A hand knob on a robotic mower raises the cutter through a small gear train. The last gear turns an upright lead screw.

- It meshes with a nylon gear of module 2, 28 teeth and 20° pressure angle, 49 mm away and 6 mm wide.
- It sits on the screw's 5.5 mm square end, which is 6 mm long.
- Below it is a flat support, 14 mm across. Above it a fixed tube, 12 mm outside, leaves 6.5 mm of height.
- It turns three times over the whole range, by hand, a few times a year.
- Worst load: someone forces the knob against its stop with 1 N·m, which arrives here as 0.27 N·m.
- The place is dry, and nobody will grease it.
- 30,000 are needed a year.

The centre distance sets the teeth: 49 x 2 / 2 - 28 = 21. With no grease, I choose acetal, which runs well against nylon, and mould it.

The teeth are 6 mm wide and thinned by 0.2 mm, so tolerance on the centres does not bind them. At 0.27 N·m the tooth force is 270/21 = 13 N, or about 3 MPa at the root. The square hole is 5.65 mm and sees about 4.5 MPa, so no metal insert is needed.

A solid disc 6 mm thick would sink and pull the teeth out of round. The upper side is therefore recessed to half depth between a 12 mm hub and a rim 2.5 mm thick under the teeth. The 3 mm web left below it carries most of the torque; four ribs, 2 mm wide, cross the recess and stiffen the rim. Everything opens one way, so the impression lies in one half of the mould.

CAD program (CadQuery, mm):

```python
"""Screw gear."""

import math
import cadquery as cq

WALL = 2.5
SIDES = (-1, 1)

CUT_X = 142
MODULE, HUB_TEETH, PINION_TEETH, IDLER_TEETH, SCREW_TEETH, BACKLASH = 2, 42, 15, 28, 21, 0.2
GEAR_W = 6
PLATE_PITCH = MODULE * (HUB_TEETH + PINION_TEETH) / 2 / math.sqrt(2)
PLATE_SCREWS = [(CUT_X + a * PLATE_PITCH, b * PLATE_PITCH) for a in SIDES for b in SIDES]
IDLER_AT = PLATE_SCREWS[1]
SCREW_AT = (CUT_X, PLATE_PITCH + math.sqrt((MODULE * (IDLER_TEETH + SCREW_TEETH) / 2) ** 2 - PLATE_PITCH ** 2))
LEAD_SQUARE = 5.5


def polar(r, degrees):
    return r * math.cos(math.radians(degrees)), r * math.sin(math.radians(degrees))


def teeth(count, phase=0):
    """A 20 degree involute spur gear with a tooth at phase; each flank is one arc."""
    pitch = MODULE * count / 2
    base, tip, root = pitch * math.cos(math.radians(20)), pitch + MODULE, pitch - 1.25 * MODULE
    involute = lambda r: math.degrees(math.tan(a := math.acos(base / r)) - a)
    half = lambda r: 90 / count - math.degrees(BACKLASH / 2 / pitch) + involute(pitch) - involute(r)
    middle = (base + tip) / 2
    profile = cq.Workplane("XY").moveTo(*polar(root, phase - half(base)))
    for k in range(count):
        a, after = phase + k * 360 / count, phase + (k + 1) * 360 / count
        profile = (
            profile.lineTo(*polar(base, a - half(base)))
            .threePointArc(polar(middle, a - half(middle)), polar(tip, a - half(tip)))
            .lineTo(*polar(tip, a + half(tip)))
            .threePointArc(polar(middle, a + half(middle)), polar(base, a + half(base)))
            .lineTo(*polar(root, a + half(base)))
        )
        if k < count - 1:
            profile = profile.lineTo(*polar(root, after - half(base)))
    return profile.close()


def meshed(phase, count, other, way):
    """The phase of a gear with other teeth that lies in that direction from one with count teeth."""
    return way + 180 + 180 / other - (phase - way) * count / other


SCREW_PHASE = meshed(0, IDLER_TEETH, SCREW_TEETH, math.degrees(math.atan2(SCREW_AT[1] - IDLER_AT[1], SCREW_AT[0] - IDLER_AT[0])))


def gear_recess(count, hub_d, z0, z1):
    return (
        cq.Workplane("XY", origin=(0, 0, z0))
        .circle(MODULE * (count / 2 - 1.25) - WALL)
        .circle(hub_d / 2)
        .extrude(z1 - z0)
    )


recess = (
    gear_recess(SCREW_TEETH, 12, 3, GEAR_W)
    .cut(cq.Workplane("XY").box(40, 2, 9, centered=(True, True, False)))
    .cut(cq.Workplane("XY").box(2, 40, 9, centered=(True, True, False)))
)

result = (
    teeth(SCREW_TEETH, SCREW_PHASE)
    .extrude(GEAR_W)
    .cut(recess)
    .cut(cq.Workplane("XY").box(LEAD_SQUARE + 0.15, LEAD_SQUARE + 0.15, 3 * GEAR_W))
)
```
